A sprung arm keeps a mower's cutter belt tight. It swings on a fixed upright journal, and this part is the arm's hub.

- Journal: 19.94 mm in diameter, between two flat faces at 9.5 and 54.5 mm above the deck.
- Running surface: two bought lined bushes, 20 x 23 x 10 mm, to be pressed into the hub.
- Arm: a 10 mm mild steel plate. Its middle lies 41 mm above the deck on the left and 23 mm on the right; the same hub should serve both.
- The jockey pulley is 120 mm out and mustn't lean, or the belt climbs out.
- Load on the pivot: about 520 N, slowly rocking through 30 degrees.
- A 12 mm stop pin stands 36 mm from the axis.
- 600 a year; dust and grass.

To keep the jockey upright, the bushes should stand as far apart as the journal allows. I make the hub 44 mm long, which leaves 1 mm of play between the faces, and put a bush in each end. The 0.06 mm of running play over 44 mm then lets the jockey move only 0.16 mm at 120 mm.

It is a plain length of tube, 32 mm outside and 23 mm inside. Having no shoulder, it can be welded into the arm at either height, so one part serves both sides. The 4.5 mm wall stands welding, and the load is small. The outside stays 14 mm clear of the stop pin.

S235 precision tube welds well to the arm and needs only sawing beforehand. It is bought as 32 x 5 mm: welding pulls the bore out of round, and a 22 mm bore leaves 0.5 mm a side to cut away. Afterwards the bore is drilled out to 22.7 mm and reamed to 23 H7 right through, and the bush seats are masked from the coating.

The model, in CadQuery:

```python
"""Tensioner boss: the arm's hub, its bore drawn as finished after welding. z = 0 is its lower end, 10 mm above the deck."""

import cadquery as cq

PULLEY_L = 44
BOSS_D = 32
BIG_BUSH = (20, 23)

result = cq.Workplane("XY").circle(BOSS_D / 2).circle(BIG_BUSH[1] / 2).extrude(PULLEY_L)
```
